Above the service flap of a grinder's cabinet, the opening needs an upper lining that also holds the flap's catch. The datum is the middle of the opening's upper edge, on the fascia's outer face.

The fascia is 2 mm thick, and the lining stands against its back. The opening's side linings end level with the datum edge. Their outer faces are at ±334 mm, and they reach 47 mm back.

A catch plate 48 mm wide hangs from it on two M4 screws driven from below, at ±17 mm and 29 mm back. Its magnet pulls forward with 25 N, 20 mm below the edge, each time the flap is opened.

Two doors hang above. Their lower pivot screws have slotted heads that face down, 77 mm over the edge, at ±313 mm and 10 mm back. A fitter must turn them from the flap's opening. Forty a year; indoors, with occasional drips.

The lintel is a flat strip of 2 mm DC01, 668 x 45 mm, laser-cut, welded in and powder-coated with the fascia. Its length caps both side linings, and its depth runs from the fascia's back to their rear edge.

It needs no fold. The magnet's 25 N acts along the strip's depth, where it is stiff. The lever of 21 mm to mid-sheet bends it only locally: over the catch plate's width less two holes, 6 x 25 x 21 / (37.2 x 2²) = 21 MPa.

The catch screws come from below, and 2 mm of sheet would give M4 fewer than three turns. So there are two 5.4 mm holes for pressed-in nuts.

Without a way through, the strip would shut off the doors' lower pivots. A 9 mm hole straight below each one lets a screwdriver up to its slot.

The model, in CadQuery:

```python
"""Flap lintel, from the brief's datum: y points up, and z forward out of the fascia."""

import cadquery as cq

SIDES = (-1, 1)
CLEAR = {3: 3.4, 4: 4.5, 5: 5.5, 6: 6.6, 8: 9, 12: 13.5}  # clearance holes
SKIN = 2
OPENING_W = 662
REVEAL_D, REVEAL_T = 47, 3
GAP = 2
PIVOT_IN = 16
PIVOT_D = 10
CATCH_SCREWS = [(s * 17, -29) for s in SIDES]
CLINCH = {4: (5.4, 7.9, 2), 6: (8.7, 11, 4)}  # self-clinching nuts: hole, body and height

PIVOT_X = OPENING_W / 2 - GAP - PIVOT_IN

lintel = (
    cq.Workplane("XY", origin=(0, 0, -REVEAL_D))
    .box(OPENING_W + 2 * REVEAL_T, SKIN, REVEAL_D - SKIN, centered=(True, False, False))
    .copyWorkplane(cq.Workplane("XZ"))
    .pushPoints(CATCH_SCREWS)
    .hole(CLINCH[4][0])
    .pushPoints([(s * PIVOT_X, -PIVOT_D) for s in SIDES])
    .hole(CLEAR[8])  # a screwdriver reaches the doors' lower pivots through here
)

result = lintel
```
